- The platform of a wafer cassette stage turns by 90°. Two buttons on one of its sides take the knocks there, so that its anodised aluminium neither strikes nor gets scratched.
- Datum: the point of that side nearest the swivel axis. The buttons sit 22 mm to one side of it and 56.5 mm to the other.
- Each has a Ø3 mm blind hole, 8 mm deep, in the edge of the cassette plate. The hole's centre is 8.5 mm below the plate's top face and 2.5 mm above the joint with the tray, whose wall is flush with the plate.
- Load: the drive slips at 1.9 N m at most. If the platform presses a button squarely on an obstacle, the nearer one takes 1.9 N m / 22 mm = 86 N.
- The button must stay in place without care, and must not shed particles.
- Filtered air, 18 to 28 °C; isopropanol and water.
- 300 a year.

A bumper here should be softer than anodised aluminium, yet not crumble or swell when wiped. Acetal suits both needs. The button is round, so it is turned from rod, stem and head first; the head is faced and rounded after parting.

- **Head, Ø8 x 4.5 mm:** the flat front, Ø6.8 mm inside an R0.6 edge, takes 86 N / 36 mm² = 2.4 MPa, which is little for acetal. The rounded edge slides off an obstacle rather than catching on it. The head reaches 1.5 mm over the joint and bears on plate and tray alike.
- **Stem, Ø3.1 mm:** it is 0.1 mm larger than its hole and is pressed in, so there is no screw to come loose. Two grooves, 0.9 mm wide and Ø2.6 mm at the bottom, leave rings that grip the hole and give the squeezed plastic somewhere to go. A 0.5 mm chamfer starts it.
- **Stem length, 7 mm:** the hole is 8 mm deep, so the head seats before the stem touches bottom.

The part in build123d (millimetres):

```python
"""Bumper button. Its origin lies in the middle of its hole's mouth; +z points straight out of the platform's side."""

from build123d import *

LEAD_IN = 0.5
BUTTON_D = 8
BUTTON_H = 4.5
BUTTON_R = 0.6
BUTTON_STEM_D = 3
BUTTON_STEM_L = 7
BUTTON_GRIP = 0.1
BUTTON_RINGS, BUTTON_RING_PITCH, BUTTON_GROOVE_W, BUTTON_GROOVE_D = 2, 2, 0.9, 2.6
UP = (Align.CENTER, Align.CENTER, Align.MIN)
DOWN = (Align.CENTER, Align.CENTER, Align.MAX)
BUTTON_GROOVES = [BUTTON_RING_PITCH * (k + 1) for k in range(BUTTON_RINGS)]  # from the stem's tip to each groove's far flank


def rims(part, d, z):
    """The circular edges of that diameter at that height."""
    return [e for e in part.edges().filter_by(GeomType.CIRCLE) if abs(e.radius - d / 2) < 0.001 and abs(e.arc_center.Z - z) < 0.001]


def ring(bore, outside, height):
    with BuildPart() as part:
        Cylinder(outside / 2, height, align=UP)
        Hole(bore / 2)
    return part.part


with BuildPart() as button:
    Cylinder(BUTTON_D / 2, BUTTON_H, align=UP)
    fillet(rims(button, BUTTON_D, BUTTON_H), BUTTON_R)
    Cylinder((BUTTON_STEM_D + BUTTON_GRIP) / 2, BUTTON_STEM_L, align=DOWN)
    chamfer(button.edges().sort_by(Axis.Z)[0], LEAD_IN)
    with Locations(*[(0, 0, far - BUTTON_GROOVE_W - BUTTON_STEM_L) for far in BUTTON_GROOVES]):  # the rings between the grooves grip the seat
        add(ring(BUTTON_GROOVE_D, BUTTON_D, BUTTON_GROOVE_W), mode=Mode.SUBTRACT)

result = button.part
```
